To stop samples condensing in their caps, each lid of a PCR cycler presses a plate at 105 C onto them. We need 7,500 of these plates a year.
- Datum: the middle of the well grid; x across, y rearward, in mm.
- Caps stand on a 9 mm grid, 4 across x and 8 along y. The plate should bear evenly on their rims and leave the middles free.
- Four springs, 8 mm outside, press on its back at (±19.5, ±35), with 137 N in all. Shoulder screws inside them, with 5 mm of M3 thread, carry the plate.
- A 36 W foil heater, 30 x 78 mm, is glued to the back, centred.
- Stop lips above the plate must catch it at the end of its travel. Their inner edges lie at x ±24.
- A silicone skirt leaves an opening of 54 x 92 mm round it.
- It is wiped cold with 70% ethanol.

Even heat and even force both call for a stiff plate that conducts well. It is cut from 6 mm 6061, milled and left bare.

Its 52 mm width puts 2 mm under each stop lip and leaves 1 mm to the skirt. The length is 80 mm, plus a 20 mm wide tab at the rear.

Thirty-two blind holes, 4 mm wide and 3 mm deep, free the middles of the caps. They stop halfway, so the back stays whole under the heater and 3 mm of metal spreads the heat above each cap.

The springs sit outside the caps and try to bow the plate: 68.5 x (35 - 18) = 1,165 N mm. With 772 mm⁴ left across a row of holes, the bow is 1,165 x 70² / (8 x 69,000 x 772) = 0.01 mm, too little to favour any cap.

The M3 holes go right through, and 6 mm takes the screws' full 5 mm of thread. At 65 g, warming from 25 to 105 C takes at least 65 x 0.9 x 80 / 36 = 130 s.

CAD program (OpenSCAD, mm):

```openscad
// Platen.

$fn = 96;

PITCH = 9;
ZONES = [[-PITCH, 0], [PITCH, 0]];
ZONE_WELLS = [for (i = [0:1], j = [0:7]) [PITCH * (i - 0.5), PITCH * (j - 3.5)]];  // the wells under the plate lie in two blocks of 2 x 8, side by side
WELLS = [for (zone = ZONES, well = ZONE_WELLS) zone + well];
PLATEN = [52, 80, 6];
PLATEN_TAB = [20, 5];
PLATEN_HOLE = [4, 3];
PLATEN_FILLET = 2.4;
SPRINGS = [for (x = [-19.5, 19.5], y = [-35, 35]) [x, y]];
eps = 0.01;

// Bosses or holes of diameter d from z0 up to z1.
module pegs(places, z0, z1, d) {
    for (p = places)
        translate([p[0], p[1], z0])
            cylinder(h = z1 - z0, d = d);
}

module blank() {
    r = PLATEN_FILLET;
    // outer corners, then inner ones
    offset(r = r) offset(delta = -r)
        offset(r = -r) offset(delta = r)
            union() {
                square([PLATEN[0], PLATEN[1]], center = true);
                translate([0, PLATEN[1] / 2])
                    square([PLATEN_TAB[0], 2 * PLATEN_TAB[1]], center = true);
            }
}

module platen() {
    difference() {
        linear_extrude(height = PLATEN[2])
            blank();
        // it bears on the caps' rims; its back is whole under the heater
        pegs(WELLS, -eps, PLATEN_HOLE[1], PLATEN_HOLE[0]);
        pegs(SPRINGS, -eps, PLATEN[2] + eps, 3);
    }
}

platen();
```
